- Handle for a plug that bridges two phono jacks on the back of a mixer.
- The conductor is a U of 3.2 mm nickel-plated brass wire. Datum: the plane of the jacks' mouths, midway between the legs.
- Legs at ±7 mm. The crossbar's centre is 6.5 mm in front of the datum; bend radius 4 mm at the wire's centre.
- The legs behind the datum go into the jacks and must stay bare.
- The next plug of this kind is 27.5 mm away along the row. Other rows of plugs lie 15 and 16 mm to either side.
- Pulled out with finger and thumb against sprung contacts; the handle must never come off the wire.
- Line-level signal, no dangerous voltage.
- Quantity: 12,000 a year.

Moulding the handle round the wire saves an assembly step and locks the two together. PVC gives a slightly soft grip. The mould parts in the plane of the U and closes on its legs, so the handle ends flush with the jacks' mouths.

It is 20 mm wide, 10.5 high and 5 thick, which leaves 7.5 mm to its neighbour. The wire has 0.9 mm of cover on each face and 2.4 mm above the bar.

Flat faces would slip when pulled, so each has a hollow 13 mm wide and 5.3 high. Its upper edge, with the wire behind it, gives the fingertips something to pull on. Between the hollows a 1.2 mm web remains, and below them a 1.2 mm sill. Both lie under the crossbar, so the handle cannot slide off.

The wire is bare in the hollows. At line level that is safe, though a touch may add hum.

The model, in CadQuery:

```python
"""Link grip. Moulded round the pin, which shows in a finger hollow on each face."""

import cadquery as cq

DRAFT = 1
LINK_SPAN = 14
PHONO_PIN = 3.2
LINK_L, LINK_T, LINK_H, LINK_BAR, LINK_TAPER, WINDOW_W, WINDOW_H = 20, 5, 10.5, 4, 0.4, 13, 6.5
LINK_PIN_L, LINK_TIP, LINK_BEND, LINK_WEB = 9, 0.6, 4, 1.2


def rounded_section(corners):
    points = [cq.Vector(u, 0, v) for u, v, r in corners]
    face = cq.Face.makeFromWires(cq.Wire.makePolygon(points, close=True))
    for point, (u, v, r) in zip(points, corners):
        corner = min(face.Vertices(), key=lambda p: (p.Center() - point).Length)
        face = face.fillet2D(r, [corner])
    return cq.Workplane("XZ").add(face.outerWire()).toPending()


def make_link_pin():
    """A U of 3.2 mm wire for two phono jacks; z = 0 at the jacks' mouths."""
    x = LINK_SPAN / 2
    path = (
        cq.Workplane("XZ")
        .moveTo(-x, -LINK_PIN_L)
        .lineTo(-x, WINDOW_H - LINK_BEND)
        .tangentArcPoint((-x + LINK_BEND, WINDOW_H), relative=False)
        .lineTo(x - LINK_BEND, WINDOW_H)
        .tangentArcPoint((x, WINDOW_H - LINK_BEND), relative=False)
        .lineTo(x, -LINK_PIN_L)
        .wire()
    )
    return (
        cq.Workplane("XY", origin=(-x, 0, -LINK_PIN_L))
        .circle(PHONO_PIN / 2)
        .sweep(path)
        .faces("<Z")
        .edges()
        .chamfer(LINK_TIP)
    )


half = (
    rounded_section([
        (LINK_TAPER - LINK_L / 2, 0, 0.8),
        (LINK_L / 2 - LINK_TAPER, 0, 0.8),
        (LINK_L / 2, LINK_H - LINK_BAR, 3),
        (LINK_L / 2, LINK_H, 1.5),
        (-LINK_L / 2, LINK_H, 1.5),
        (-LINK_L / 2, LINK_H - LINK_BAR, 3),
    ])
    .extrude(LINK_T / 2, taper=2 * DRAFT)
    .faces("<Y")
    .edges()
    .fillet(0.6)
)
# a sill ties the hollow's floor to the grip
hollow = (
    rounded_section([
        (-WINDOW_W / 2, LINK_WEB, 1),
        (WINDOW_W / 2, LINK_WEB, 1),
        (WINDOW_W / 2, WINDOW_H, 1),
        (-WINDOW_W / 2, WINDOW_H, 1),
    ])
    .extrude(LINK_T / 2, taper=-2 * DRAFT)
    .translate((0, -LINK_WEB / 2, 0))
)
half = half.cut(hollow)

result = half.union(half.mirror("XZ")).cut(make_link_pin())
```
